A carriage runs under a sheet cover, and its head hangs from a plate above that cover. I need the piece that joins the two through a slot; each machine has two, so 200 a year.

Take the saddle's top as z = 0 and the slot's centreline as y = 0. The upper plate's underside is at z = 14. The cover sheet lies between z = 8.5 and 10, and its slot is 9 mm wide. At the end of travel, where the carriage meets its buffer, the slot ends 33 mm from the piece's middle; a hit at full speed squeezes the buffer and carries the piece 4 mm further. M4 screws come down from the plate at x = ±20 into threads in the saddle.

Pressing tape pulls the front one upward with up to 180 N. When the carriage hits its buffer, the pair passes up to 460 N along the slot. The piece must never touch the cover.

This is a spacer that must be stiff along the slot and thin across it. I mill it from 6061-T6 bar, 52 x 7 x 14 mm.

The 7 mm thickness leaves 1 mm to each side of the slot. It also leaves 1.25 mm of wall beside each 4.5 mm clearance hole, which is enough because the screws carry the pull and the web is only clamped. Going thinner would open those walls; going thicker would risk rubbing on a folded cover.

The length of 52 mm puts 6 mm of metal beyond each screw's centre and stays 7 mm short of the slot's end where the carriage meets its buffer, and 3 mm short with the buffer squeezed by 4 mm. The 14 mm height sets the plate's level, so both webs are milled to the same size. The upright corners are rounded to 2 mm.

The model, in CadQuery:

```python
"""Web."""

import cadquery as cq


def row(count, pitch, middle=0):
    return [middle + (k - (count - 1) / 2) * pitch for k in range(count)]


CLEARANCE = {3: 3.4, 4: 4.5, 5: 5.5, 6: 6.6, 8: 8.2, 10: 10.5}
WEB_L = 52
WEB_T = 7
WEB_H = 14
WEB_HOLES = row(2, 40)

web = (
    cq.Workplane("XY")
    .rect(WEB_L, WEB_T)
    .extrude(WEB_H)
    .edges("|Z")
    .fillet(2)
    .faces(">Z")
    .workplane(origin=(0, 0, WEB_H))
    .pushPoints([(x, 0) for x in WEB_HOLES])
    .hole(CLEARANCE[4])
)

result = web
```
